- Stiffens the thin plastic lower skin of a wing panel between its ribs.
- Three run along each panel, at 14, 40 and 58 % of the chord, each supporting a strip of skin up to 100 mm wide.
- Distances from the aircraft's centreline: the panel's root face is at 404 mm. Ribs start at 404 (6 mm thick), 500, 680, 846, 1,040 and 1,230 mm (4 mm thick). They will be notched to suit.
- A servo hatch is cut in the lower skin from 1,094 mm outboard, across two of the three lines.
- Load: 1.1 kPa at 4 g, taken as if all on this skin.
- Neighbours: plywood ribs and an ABS skin.
- Two panels an aircraft, 20 aircraft a year: 120 pieces.

The servo hatch settles the length. The stringers must stop before 1,094 mm, so they end 2 mm past the rib at 1,040 mm. They start 0.5 mm inside the root face, so they can't stand proud of the joint. That makes 641.5 mm.

For the section I take the longest bay, 190 mm between ribs, as simply supported. The load is 0.0011 × 100 = 0.11 N/mm, and the moment 0.11 × 190² / 8 = 500 N·mm. A 6 × 6 mm strip has a modulus of 36 mm³, so it sees 14 MPa, far below what straight-grained spruce bears.

Spruce is light and glues well to both neighbours. A square section can't be laid in the wrong way round, and it is simply sawn from strip.

The part in build123d (millimetres):

```python
"""Lower stringer: z runs outboard from its root end, which lies 404.5 mm from the aircraft's centreline."""

from build123d import *

BOOM_X, BOOM_HALF = 388, 16
PANEL_ROOT = BOOM_X + BOOM_HALF
AILERON_X = (850, 1550)
RIBS = [(PANEL_ROOT, 6), (500, 4), (680, 4), (AILERON_X[0] - 4, 4), (1040, 4), (1230, 4), (1400, 4), (AILERON_X[1], 4)]  # inboard face, thickness
STRINGER = 6
STRINGER_RIBS = (6, 5)
BASED = (Align.CENTER, Align.CENTER, Align.MIN)
TOP, BOTTOM = FACES = (1, -1)


def stringer_span(face):
    """From a panel's root to the rib on which its stringers end."""
    return PANEL_ROOT + 0.5, sum(RIBS[STRINGER_RIBS[FACES.index(face)] - 1]) + 2


def stringer(start, end):
    with BuildPart() as part:
        Box(STRINGER, STRINGER, end - start, align=BASED)
    return part.part


result = stringer(*stringer_span(BOTTOM))
```
